In a tape drive, a roller on a motor shaft needs support at its free end, and the tape needs steering just behind it. This part does both. Make 2 a year.

Datum: roller axis where it leaves the mounting plate; x out from the plate, y to the rear, z up.
- Bearing 13 × 5 on the roller's end, x 19 to 24. It is aligned by the motor, not by this part, and takes up to 25 N.
- Tyre: 20 mm diameter, x 8.5 to 16.5.
- Plate: M3 threads at y 18, z −15 and −7.
- Tape: centred on x 12.5, underside at z 9.55, hollow side up, 17.76 mm over its edges and 3.2 mm high. It flattens towards the reel and may sink 0.7 mm as the tyre wears; nothing here may carry it.
- Other edge guides stand 14 to 20.5 mm ahead of the axis. Sideways play at each: 0.1 mm a side.
- The reel turns about y 31, z 32.3, radius 24.
- The cover's inside lies at x 26.5.

The shape is a foot on the plate, a cheek out to the bearing and a cradle that reaches forward over the tyre. That is simple to print in one piece of PETG, lying on its outer cheek. The channel's side next to the plate then hangs out 5 mm over the channel, and needs support. Two surfaces need better than a print gives: the bearing's seat is bored, 0.03 mm free, and the faces that steer the tape are milled.

Those faces are upright lands 17.96 mm apart and 3 mm long, starting 3 mm behind the axis, where the tape still has its full curve. Further back the channel widens to 19.6 mm, since the tape flattens there. Its floor lies 1.5 mm under the tape, so a worn tyre can let the tape down without the block taking the load.

The M3 screws pass 3.8 mm holes. The block is pushed onto the bearing first, finds its own place, and is then tightened.

The model, in build123d:

```python
"""Roller block. The brief's datum lies at x -4, y -45, z 36.95 here; the axes point the same ways."""

import math
from build123d import *

PLAY = 0.3
BLADE_X, BLADE_Z = 8.5, 46.5  # the lowest line of its underside
BLADE_W = 19
BLADE_R = 15
BLADE_CHORD = 2 * BLADE_R * math.sin(BLADE_W / BLADE_R / 2)
SEAT_PLAY = 0.03
LEAD_IN = 0.4
DRIVE_X = -4
TYRE_D = 20
TYRE_W = 8
TYRE_SQUEEZE = 0.45
ROLLER_Y, ROLLER_Z = -45, BLADE_Z - TYRE_D / 2 + TYRE_SQUEEZE
ROLLER_GAP = 0.5
ROLLER_NECK_L = 2.5
ROLLER_BEARING = 4, 13, 5  # 624ZZ
CHEEK_X = BLADE_X + TYRE_W / 2 + ROLLER_NECK_L
BLOCK_Y, BLOCK_W, BLOCK_ZS, BLOCK_END, CHEEK_R, CRADLE_T = -27, 12, (17, 41), 21.6, 9, 2.5
EDGE_PLAY, CRADLE_UNDER, LAND_Y, LAND_L, LAND_LEAD = 0.1, 1.5, -42, 3, 1.5
LAND_GAP = BLADE_CHORD + 2 * EDGE_PLAY
BLOCK_SCREW_ZS, BLOCK_SCREW_X, BLOCK_CLEAR = (22, 30), 7.2, 3.8  # wide holes: the block lines itself up on the bearing
JAW_JOINT = 3.6
UP = (Align.CENTER, Align.CENTER, Align.MIN)
FACING = {"+x": (0, 90, 0), "-x": (0, -90, 0), "+y": (-90, 0, 0), "-y": (90, 0, 0), "+z": (0, 0, 0), "-z": (180, 0, 0)}


def facing(way, x, y, z):
    """A place whose z points that way."""
    return Location((x, y, z), FACING[way])


bore, outside, width = ROLLER_BEARING
rear, flat = BLOCK_Y - BLOCK_W / 2 + CRADLE_T, BLADE_W / 2 + PLAY
half = [(LAND_GAP / 2, LAND_Y), (LAND_GAP / 2, LAND_Y + LAND_L), (flat, LAND_Y + LAND_L + LAND_LEAD), (flat, rear)]
with BuildPart() as block:
    with BuildSketch(Plane.YZ.offset(DRIVE_X)):
        with Locations((BLOCK_Y, sum(BLOCK_ZS) / 2)):
            RectangleRounded(BLOCK_W, BLOCK_ZS[1] - BLOCK_ZS[0], 1.5)
    extrude(amount=BLOCK_END - DRIVE_X)
    with BuildSketch(Plane.YZ.offset(CHEEK_X)):
        with Locations((ROLLER_Y, ROLLER_Z)):
            Circle(CHEEK_R)
        Polygon((ROLLER_Y - 5, ROLLER_Z - 7), (BLOCK_Y - BLOCK_W / 2 + 2, BLOCK_ZS[0]), (BLOCK_Y, BLOCK_ZS[0]), (BLOCK_Y, BLOCK_ZS[1]), (ROLLER_Y, BLOCK_ZS[1]), align=None)
    extrude(amount=BLOCK_END - CHEEK_X)
    with BuildPart():  # the cradle reaches forward over the roller, to where the tape has its full curve
        with Locations((DRIVE_X, LAND_Y, BLOCK_ZS[1] - 2)):
            Box(BLOCK_END - DRIVE_X, rear - LAND_Y, BLADE_Z + JAW_JOINT - BLOCK_ZS[1] + 2, align=(Align.MIN, Align.MIN, Align.MIN))
        with Locations(facing("-x", CHEEK_X, ROLLER_Y, ROLLER_Z)):
            Cylinder(TYRE_D / 2 + ROLLER_GAP, CHEEK_X - DRIVE_X, align=UP, mode=Mode.SUBTRACT)
        with BuildSketch(Plane.XY.offset(BLADE_Z - CRADLE_UNDER)):
            with Locations((BLADE_X, 0)):
                Polygon(*half, *[(-x, y) for x, y in half[::-1]], align=None)
        extrude(amount=CRADLE_UNDER + JAW_JOINT, mode=Mode.SUBTRACT)
    with Locations(facing("-x", CHEEK_X, ROLLER_Y, ROLLER_Z)):
        CounterSinkHole((outside + SEAT_PLAY) / 2, outside / 2 + LEAD_IN, width, 90)
        Hole(outside / 2 - 1.5, 2 * width)
    with Locations(*[facing("+x", BLOCK_END, BLOCK_Y, z) for z in BLOCK_SCREW_ZS]):
        CounterBoreHole(BLOCK_CLEAR / 2, 6.5 / 2, BLOCK_END - BLOCK_SCREW_X, BLOCK_END - DRIVE_X)

result = block.part
```
